Two latches hold down a drone's hatch. Each is a plastic housing glued under a thin plywood rim, and the hatch's foam seal pulls up on it with about 60 N. We want that pull shared with the fuselage's side, so that the rim does not carry it alone.

Datum is the latch pin's upright axis at the housing's underside. The housing reaches 6 mm outboard of the axis, 11.5 mm inboard and 9 mm to each side along the fuselage. The 5 mm pin's nose comes 3 mm below the underside. The latch's button moves outboard of the housing, 0.5 mm above the level of its underside.

An M4 x 12 screw comes in level through the fuselage's side, with its axis 9 mm below the datum. A 6 mm long, 7.6 mm wide collar on it ends 9 mm outboard of the pin's axis. The side's skin lies 15.4 to 16.6 mm outboard of that axis, and its hole for the collar is 8 mm wide. Two brackets an aircraft, 200 a year.

The job is to join a glued face on top to a screw from the side, so a small block does it. It is 15 mm high, 12 mm along the fuselage and 20.5 mm deep, from the housing's inboard end out to the collar.

Its top stays level with the housing's underside and so clears the button. About 182 mm² of it is glued to the housing, which gives a mean of 0.33 MPa at 60 N. But the side holds the collar 16 mm outboard of the pin's axis, well beyond the glue, and this lever brings the glue's outer edge to about 2.4 MPa. A block only 9 mm deep, from the pin's axis out to the collar, would have 58 mm² of glue and about 14 MPa at that edge. That is too much for glued ASA, so the block runs on inboard under the whole housing.

The 6 mm collar stops 0.4 mm short of the skin and has 0.4 mm of play in its hole, so with it the rim would still carry the pull alone. I ask the collar's designer for one 8 mm long, glued into the hole. It passes right through the skin and ends 0.4 mm outside. The screw then still has 4 mm of thread in the block.

A plain thread in plastic would wear, so the hole takes a melted-in M4 insert, 8 mm long. The hole is 5.6 mm wide, as 5 mm would be 0.6 mm too tight for the usual insert, and 9 mm deep, which leaves 1 mm for molten plastic. There is 3.2 mm of plastic beside and below it. A round pocket, 6 mm wide and 3.5 mm deep, clears the pin's nose by 0.5 mm and still leaves 2.7 mm above the insert.

I print it solid in ASA, with the face toward the collar on the bed. The insert's hole then stands upright and comes out round, and its closed end is a bridge of only 5.6 mm.

CAD program (OpenSCAD, mm):

```openscad
// Latch bracket. Bonded under a hatch latch, whose pull its collar passes into the fuselage's side.
//
// Origin on the screw's axis, at the face toward the collar; x points up and z outboard.
// The brief's datum lies at x = 9, z = -9.

$fn = 96;

PLY = 3;
HATCH_Z = 282;
HATCH_GAP = 4;
RIM_TOP = HATCH_Z - HATCH_GAP;
HATCH_LATCH = [238, 63];
BRACKET_Y = 72;
BRACKET_SCREW_Z = 258;
PIN_D = 5;
LATCH_DEPTH = 8;
LATCH_BACK = -11.5;  // the housing's inboard end, from the pin's axis

eps = 0.01;

top = RIM_TOP - PLY - LATCH_DEPTH - BRACKET_SCREW_Z;
back = HATCH_LATCH[1] + LATCH_BACK - BRACKET_Y;  // glued under the whole housing, against the collar's lever

module bracket() {
    difference() {
        translate([-6, -6, back])
            cube([top + 6, 12, -back]);

        // for a melted-in insert M4 x 8
        translate([0, 0, -9])
            cylinder(r = 2.8, h = 9 + eps);

        // clears the pin's nose
        translate([top - 3.5, 0, HATCH_LATCH[1] - BRACKET_Y])
            rotate([0, 90, 0])
                cylinder(d = PIN_D + 1, h = 3.5 + eps);
    }
}

bracket();
```
